- Seals the joint between the two cast halves of an actuator's gear case against dust, splashes and grease, and passes up to 2,700 N of push between them when the motor is blocked.
- Origin on the lead screw's axis; motor axis at x = -34.5. The case is round at the motor, radius 20, with straight sides at y = ±20 up to x = 12, then bevels to (20.8, ±11.5) and a flat end.
- The rims are at least 2 mm wide. The joint closes to a gap of 0.4 mm.
- M4 screws at (10.5, ±16) and (-50.5, 0), in bosses at least 7.4 across.
- Two loose wires lie in an open channel in one half, 2.1 wide, centred on y = -16.7. A gear wheel 23.5 across, centred on (-16.9, -4.9), turns 2.3 mm above that half's rim. The wires must not rise into it.
- 50,000 a year.

The push goes through this joint, so foam or soft rubber would let the halves move. I take oil-proof gasket card, 0.5 mm thick, which the screws press to 0.4. Over roughly 400 mm² of rim, 2,700 N averages only about 7 MPa.

The 2 mm ring follows the rims and widens to 7.6 mm round each screw, with 4.5 mm holes.

The wires need a roof where the wheel's teeth pass over their channel, a stretch of about 9 mm. A separate clip would be one more piece to fit. A steel-rule die cuts any flat outline at no extra cost, so the gasket gets a flap instead, 18 mm long and reaching 3 mm in from the rim. It covers the channel past both ends of that stretch, and being thin it stays about 1.8 mm clear of the wheel.

CAD program (build123d, mm):

```python
"""Case gasket."""

from math import cos, radians
from build123d import *

MOTOR_AT = (-34.5, 0)
CLEAR = {3: 3.4, 4: 4.5}  # ISO 273 clearance holes
CASE_R = 20
CASE_END, CASE_END_HALF, CASE_BEVEL_X = 20.8, 11.5, 12  # the bevelled end, away from the motor
CASE_CORNER = 1.5
CASE_WALL = 2
CASE_SCREWS = [(10.5, 16), (10.5, -16), (-50.5, 0)]  # M4
CASE_BOSS_D = 7.4
GASKET_T = 0.5  # before the screws press it to 0.4
FLAP_L, FLAP_W, FLAP_X = 18, 3, -16  # of the case gasket: it roofs the wire channel under the gear wheel


def case_outline(inset=0, at_bevels=0):
    """Round at the motor, bevelled at the other end."""
    r, end, slide = CASE_R - inset, CASE_END - inset, (at_bevels or inset) / cos(radians(45)) - inset
    upper = [(end, CASE_END_HALF - slide), (CASE_BEVEL_X - slide, r), (MOTOR_AT[0], r)]
    with BuildSketch() as outline:
        with BuildLine():
            Polyline(*[(x, -y) for x, y in reversed(upper)], *upper)
            ThreePointArc(upper[-1], (MOTOR_AT[0] - r, 0), (MOTOR_AT[0], -r))
        make_face()
        fillet(outline.vertices().filter_by(lambda v: v.X > 0), CASE_CORNER)
    return outline.sketch


def rounded_box(width, height, radius, at=(0, 0), angle=0):
    with BuildSketch() as outline:
        with Locations(at):
            RectangleRounded(width, height, radius, rotation=angle)
    return outline.sketch


with BuildPart() as gasket:
    with BuildSketch() as ring:
        add(case_outline())
        add(case_outline(CASE_WALL), mode=Mode.SUBTRACT)
        with Locations(*CASE_SCREWS):
            Circle(CASE_BOSS_D / 2 + 0.1)
            Circle(CLEAR[4] / 2, mode=Mode.SUBTRACT)
        add(rounded_box(FLAP_L, FLAP_W + CASE_WALL / 2, 1, (FLAP_X, (FLAP_W + 1.5 * CASE_WALL) / 2 - CASE_R)))
    extrude(amount=GASKET_T)

result = gasket.part
```
